Each wheel of an underwater cleaning robot turns on a fixed plastic stub axle, in water that carries sand. Design the bearing between them; 80,000 are needed a year.

Distances are from the axle's shoulder, outward, in mm.
- Stub axle: 21.65 across at the shoulder, 21.35 at its end, 14.8 out.
- Beyond it, a screwed-on disc fills the middle: 20.3 across at 14.8, 20.8 at 36.8, where its 33 mm flange begins.
- A key on the shoulder, 2.6 wide and 1.4 high, spans radius 10.3 to 14.3.
- Wheel bore, in acetal: 27.3 across near its inner end, at 2.8, narrowing to 26.7 at its outer end, at 36.5.
- Speed 28 rpm, both ways. Radial load up to 500 N for a second, near the inner end.
- No lubricant but pool water.

A ball bearing would fill with sand here, so this is a plain sleeve that runs wet. HDPE slides well on an acetal wheel, takes up no water and shrugs off chlorine. At this number it is injection moulded.

The sleeve is 36.8 mm long and fills the space between shoulder and disc. Its outside tapers from 27 to 26.4 mm, in step with the wheel's bore, so the play stays at 0.3 mm along the whole length and the piece still leaves its mould. The wall is about 2.6 mm.

A flange, 34 mm across and 2.5 mm thick, takes the wheel's side thrust and leaves it 0.3 mm of end play there. A notch 3 mm wide and 1.6 mm deep drops over the key, so that wear happens on the bush and not on the axle.

If 500 N falls on only the 12 mm where the wheel's bore lies over the stub axle, the pressure is 500/(27 x 12) = 1.5 N/mm², which is low for HDPE.

The model, in OpenSCAD:

```openscad
// Wheel bush. z points outward from the robot's middle; the axle's shoulder lies at z = 161.2.

$fn = 96;
eps = 0.01;

SPIGOT_D = 21.6;
WHEEL_BUSH_D = 27;
WHEEL_BUSH_Y = [161.2, 163.7, 198];

y0 = WHEEL_BUSH_Y[0];
y1 = WHEEL_BUSH_Y[1];
y2 = WHEEL_BUSH_Y[2];
r = WHEEL_BUSH_D / 2;
bore = SPIGOT_D / 2 + 0.1;

difference() {
    rotate_extrude()
        polygon([
            [bore + 0.5, y0],
            [r + 3.5, y0],
            [r + 3.5, y1],
            [r, y1],
            [r - 0.3, y2 - 0.5],
            [r - 0.7, y2],
            [bore - 0.32, y2],
            [bore, y0 + 0.5]
        ]);

    // notch for the key on the axle's shoulder
    translate([-3 / 2, bore + 1.6 - 5 / 2, y0 - eps])
        cube([3, 5, 1.6 + eps]);
}
```
